A toy robot's head turns by hand on its neck, and this lower half is the bearing and the stop; measure from the neck's axis and the top face of its ring, which is 28.4 mm across, 25 mm inside, and stands 6.5 mm above the torso. Through the middle rises a 5.2 mm post, 5.8 mm high, with a screw and an 8 mm washer on top and a 7.5 mm spring below the washer that needs 4 mm of length to press with 5.5 N; inside the ring, 0.5 mm below its top, two radial spokes face forward at 82 degrees either side of straight ahead, and the head must stop at 60. The upper half, 1.7 mm thick, meets it 2.8 mm above the ring on an outline 50.2 mm wide, from 25.3 mm before the axis to 15.4 behind, which narrows from 1.9 mm behind the axis to a width of 32 mm at the back; a child may pull with 67 N or twist with 1 N m, and 100,000 are made a year.

The spring sets the floor: 5.8 mm of post less 4 mm of spring leaves 1.8 mm. The post passes through a 5.6 mm hole, which the 8 mm washer overlaps by 1.2 mm all round, so a pull ends on the screw even with the spring squashed.

A lug hangs 4 mm below the ring's top at 10.5 mm radius. It spans 44 degrees, 22 to each side, so it meets the spokes at 82 - 22 = 60 degrees. A twist of 1 N m puts 95 N on it, or 4.6 MPa in shear over 2.6 x 8 mm.

The piece is moulded in ABS, which cements well to an upper half of the same plastic. A lip 1.5 mm high and 1.1 mm thick stands inside that half's wall with 0.15 mm of play; it is left out along the front. The underside is recessed round the neck with 0.3 mm of clearance and drops lower at the chin.

CAD program (build123d, mm):

```python
"""Head base, drawn in its place on the robot: the neck's axis is at x = 0, y = -6.4, the top of its ring at z = 152.5, and the face looks to -y."""

from functools import cache
from build123d import *

DRAFT = 1
LIP_H = 1.5
LIP_PLAY = 0.15
NECK_Y, NECK_D, NECK_Z = -6.4, 28.4, 152.5
HEAD_X, HEAD_FRONT_Y, HEAD_SIDE_Y, HEAD_WALL = 25.1, -31.7, -4.5, 1.7
HEAD_BACK_X, HEAD_BACK_Y = 16, 9
CHIN_Z, HEAD_SPLIT_Z, HEAD_TOP_Z, CHIN_DRAFT, CROWN_DRAFT = 149.8, 155.3, 165.6, 10, 4
PIVOT_D = 5.2
HEAD_FLOOR = 1.8
STOP_R = 10.5
STOP_T = 2.6
STOP_ANGLE = 44
STOP_H = 4
SPRING_Z = NECK_Z + HEAD_FLOOR


def facing(y, way, x=0, z=0):
    """A sketch plane at y, about (x, z), that looks to the back (way > 0) or to the front; its y is up."""
    way = 1 if way > 0 else -1
    return Plane((x, y, z), x_dir=(-way, 0, 0), z_dir=(0, way, 0))


def slab(x0, x1, z0, z1, y0, y1, draft=DRAFT):
    """A block that has these sizes at y0 and narrows toward y1."""
    with BuildPart() as block:
        with BuildSketch(facing(y0, y1 - y0, (x0 + x1) / 2, (z0 + z1) / 2)):
            Rectangle(abs(x1 - x0), z1 - z0)
        extrude(amount=abs(y1 - y0), taper=draft)
    return block.part


def across(points, x0=-60, x1=60):
    """A side profile of (y, z) points, drawn from x0 to x1."""
    with BuildPart() as prism:
        with BuildSketch(Plane.YZ.offset(x0)):
            Polygon(*points, align=None)
        extrude(amount=x1 - x0, dir=(1, 0, 0))
    return prism.part


def turned(points, axis=Axis.Z):
    """A body of revolution from (radius, height) points about z, or (x, radius) points about x."""
    with BuildPart() as body:
        with BuildSketch(Plane.XZ):
            Polygon(*points, align=None)
        revolve(axis=axis)
    return body.part


def stop_wall(a0, a1, root, tip):
    """A curved wall about the neck's axis, between two angles from straight ahead."""
    inner, outer = STOP_R - STOP_T / 2, STOP_R + STOP_T / 2
    with BuildPart() as wall:
        with BuildSketch(Plane.XZ.rotated((0, 0, a0 - 90))):
            Polygon((inner, root), (outer, root), (outer - 0.1, tip), (inner + 0.1, tip), align=None)
        revolve(axis=Axis.Z, revolution_arc=a1 - a0)
    return wall.part


def head_form(inset, height, draft):
    """The head's plan, drawn in by inset, from its split upward (height > 0) or downward."""
    half = [(HEAD_X, HEAD_FRONT_Y), (HEAD_X, HEAD_SIDE_Y), (HEAD_BACK_X, HEAD_BACK_Y)]
    way = 1 if height > 0 else -1
    with BuildPart() as form:
        with BuildSketch(Plane((0, 0, HEAD_SPLIT_Z), x_dir=(way, 0, 0), z_dir=(0, 0, way))):
            Polygon(*half, *[(-x, y) for x, y in reversed(half)], align=None)
            if inset:
                offset(amount=-inset, kind=Kind.INTERSECTION)
        extrude(amount=abs(height), taper=draft)
    return form.part


def off_split(shape):
    return [e for e in shape.edges() if abs(e.center().Z - HEAD_SPLIT_Z) > 0.01]


def under_chin(inset):
    """All that lies under the head's underside, which rises from the chin and is level further back."""
    low, level = CHIN_Z + inset, NECK_Z + inset
    return across([(HEAD_FRONT_Y - 1, low - 0.2), (HEAD_SIDE_Y - 1, level), (HEAD_BACK_Y + 1, level), (HEAD_BACK_Y + 1, low - 5), (HEAD_FRONT_Y - 1, low - 5)])


def neck_seat(inset):
    r, top = NECK_D / 2 + 0.3 + inset, NECK_Z + inset
    return Pos(0, NECK_Y, 0) * turned([(0, top - 5), (r + 0.2, top - 5), (r, top), (0, top)])


@cache
def head_base_skin():
    with BuildPart() as skin:
        add(head_form(0, CHIN_Z - 1 - HEAD_SPLIT_Z, CHIN_DRAFT))
        add(under_chin(0), mode=Mode.SUBTRACT)
        fillet([e for e in off_split(skin) if e.length < 2 * HEAD_X - 8 or e.center().Y < HEAD_SIDE_Y - 2], 0.6)
        add(neck_seat(0), mode=Mode.SUBTRACT)
        add(Pos(0, NECK_Y, 0) * stop_wall(-STOP_ANGLE / 2, STOP_ANGLE / 2, NECK_Z + 1, NECK_Z - STOP_H))  # stop lug
    return skin.part


@cache
def make_head_base():
    inside = HEAD_WALL + LIP_PLAY + 1.1
    with BuildPart() as base:
        add(head_base_skin())
        with BuildPart(mode=Mode.SUBTRACT):
            add(head_form(inside, CHIN_Z - HEAD_SPLIT_Z, CROWN_DRAFT))
            add([under_chin(HEAD_FLOOR), neck_seat(HEAD_FLOOR)], mode=Mode.SUBTRACT)
        with BuildPart():  # lip that the head top is cemented over
            add(head_form(HEAD_WALL + LIP_PLAY, LIP_H, CROWN_DRAFT))
            add(head_form(inside, LIP_H + 1, 0), mode=Mode.SUBTRACT)
            add(slab(-HEAD_X, HEAD_X, HEAD_SPLIT_Z - 1, HEAD_TOP_Z, HEAD_FRONT_Y, HEAD_FRONT_Y + inside + 0.5, 0), mode=Mode.SUBTRACT)
        with Locations((0, NECK_Y, SPRING_Z)):
            Hole(PIVOT_D / 2 + 0.2, HEAD_FLOOR + 1)
    return base.part


result = make_head_base()
```
